The user of a robot mower sets the cutting height by turning a vertical spindle, from which the cutter hangs. Design what the hand turns. Datum: the bearing face on the cover, on the spindle's axis, up positive.

- Bearing face: a ring from about 20 to 29 mm across.
- Spindle end: 13 mm round, 9.5 mm high, with flats 5 and 4 mm from the axis, and a central hole for a 3.9 x 13 mm screw.
- Spindle below: its 20 mm neck ends at 0.2 mm. A brim under the cover lets the spindle rise 0.3 mm.
- 11 N hangs on the spindle and tries to turn it with up to 84 Nmm.
- Five positions, 75° apart, must hold by themselves. A 5 mm ball at radius 21 mm, sprung up with 16 N, has its centre at -1 mm when the part sits on the bearing face.
- Dial: 80 mm across, at -2.2 mm, with five ticks between radii of 32 and 37 mm.
- Lid above: 22 mm up.
- Wet fingers, some rain.
- 60,000 a year.

This part is a handle, a thrust bearing and a detent at once. Acetal slides well on the cover and under the steel ball, and one moulding holds all three.

The cup-shaped knob is about 60 mm across with 18 grip ribs, and its walls are 2.4 mm thick. A raised pointer on top shows the setting against the ticks. Underneath are three rings:

- The hub has a pocket with the spindle's two unequal flats, so it fits one way only and the pointer can't be wrong. A 2.4 mm web takes the screw, which pulls the spindle's end against it.
- The thrust ring, 28.6 mm across, takes the load on the bearing face when a hand presses the knob down. At rest the ball's 16 N outweighs the 11 N and lifts the knob, at least on the ball's side, until the spindle's brim meets the cover. The blades then sit up to 0.3 mm high, which does no harm with steps of 10 mm.
- The detent ring has five 90° notches at radius 21 mm. With 45° flanks, 16 N of spring gives 16 x 21 = 336 Nmm, four times what the weight can turn. With the knob lifted, the spring is 1 to 2 N weaker; at 14 N it still gives 294 Nmm, 3.5 times.

Six ribs tie hub and thrust ring together.

The part in build123d (millimetres):

```python
"""Height knob. z is the spindle's axis; the bearing face on the cover is at z = 210.2."""

import math
from build123d import *

CUT = Mode.SUBTRACT
WALL = 2.4
DRAFT = 1
LARGE = (3.1, 4.4, 8.2)
CUT_HEIGHTS = (20, 60)
LEAD = 48
STUB = (13, 5, 4)
THRUST_D = 29
KNOB_R = 30
KNOB_Z = (210.2, 228)
DETENT_R = 21
BALL = 5
STEPS = 5
KNOB_TURN = (CUT_HEIGHTS[1] - CUT_HEIGHTS[0]) * 360 / LEAD


def slope(degrees):
    return math.tan(math.radians(degrees))


def lengthwise(edges, x0, x1):
    """A front view (y, z), drawn out along x."""
    return Solid.extrude(Plane.YZ.offset(x0) * Face(Wire(edges)), (x1 - x0, 0, 0))


def lines(*points):
    return [Edge.make_line(a, b) for a, b in zip(points, points[1:])]


def cone(x, y, z0, z1, d, draft=DRAFT):
    """A round boss or hole that is d across at z1 and widens toward z0."""
    plane = Plane((x, y, z0), z_dir=(0, 0, 1 if z1 > z0 else -1))
    if not draft:
        return Solid.make_cylinder(d / 2, abs(z1 - z0), plane)
    return Solid.make_cone(d / 2 + abs(z1 - z0) * slope(draft), d / 2, abs(z1 - z0), plane)


def pad(xs, ys, z0, z1, r=0, draft=DRAFT):
    """A block with round corners that spans xs and ys at z1 and widens toward z0."""
    wires = []
    for z, grow in ((z0, abs(z1 - z0) * slope(draft)), (z1, 0)):
        wire = Wire.make_rect(abs(xs[1] - xs[0]) + 2 * grow, abs(ys[1] - ys[0]) + 2 * grow, Plane(((xs[0] + xs[1]) / 2, (ys[0] + ys[1]) / 2, z)))
        wires.append(Face(wire).fillet_2d(r + grow, wire.vertices()).outer_wire() if r else wire)
    return Solid.make_loft(wires, ruled=True) if draft else Solid.extrude(Face(wires[0]), (0, 0, z1 - z0))


def stub(z0, z1, grow, draft):
    """The outline of the spindle's end with two unequal flats, by which the knob turns it, and fits in one way only."""
    d, rear, front = STUB
    return cone(0, 0, z0, z1, d + grow, draft) & pad((-rear - grow / 2, front + grow / 2), (-9, 9), z0, z1, draft=draft)


def ball_z():
    return KNOB_Z[0] - 1


z0, z1 = KNOB_Z
seat, rim, apex = z0 + 9.7, z0 + 0.3, ball_z() + BALL / math.sqrt(2)
with BuildPart() as knob:
    add(cone(0, 0, rim, z1, 2 * KNOB_R - 1, 1.5))
    fillet(knob.edges().sort_by(Axis.Z)[-1], 1.5)
    add([Rot(0, 0, 20 * k) * pad((KNOB_R - 2, KNOB_R + 0.5), (-1, 1), rim, z1 - 2.5, 0.8, 1.5) for k in range(18)])
    add(pad((10, KNOB_R - 4), (-0.8, 0.8), z1 - 1, z1 + 0.8, 0.7, 5))
    add(cone(0, 0, z0 - 1, z1 - WALL, 2 * KNOB_R - 5.6, 1.5), mode=CUT)
    # Hub; thrust ring, which meets the cover when the knob is pressed down; detent ring
    add([cone(0, 0, z1 - 1, z0 + 0.4, STUB[0] + 4.8, 0.6), *[cone(0, 0, z1 - 1, z, d, 0.6) - cone(0, 0, z0 - 1, z1, d - less, 0.6) for z, d, less in ((z0, THRUST_D - 0.4, 4), (rim, 2 * DETENT_R + 2, 4.6))]])
    add([Rot(0, 0, 60 * k) * pad((STUB[0] / 2 + 1.5, THRUST_D / 2 - 1), (-0.7, 0.7), z1 - 1, z0 + 1.5, draft=0.6) for k in range(6)])
    add([stub(z0 - 1, seat - 0.2, 0.1, 0.5), cone(0, 0, z1 + 1, seat + 2.2, STUB[0] - 1), cone(0, 0, z0, z1, LARGE[1], 0)], mode=CUT)
    notch = lengthwise(lines((0, apex), (3, apex - 3), (-3, apex - 3), (0, apex)), -DETENT_R - 3, 3 - DETENT_R)
    add([Rot(0, 0, KNOB_TURN * (k / (STEPS - 1) - 0.5)) * notch for k in range(STEPS)], mode=CUT)

result = knob.part
```
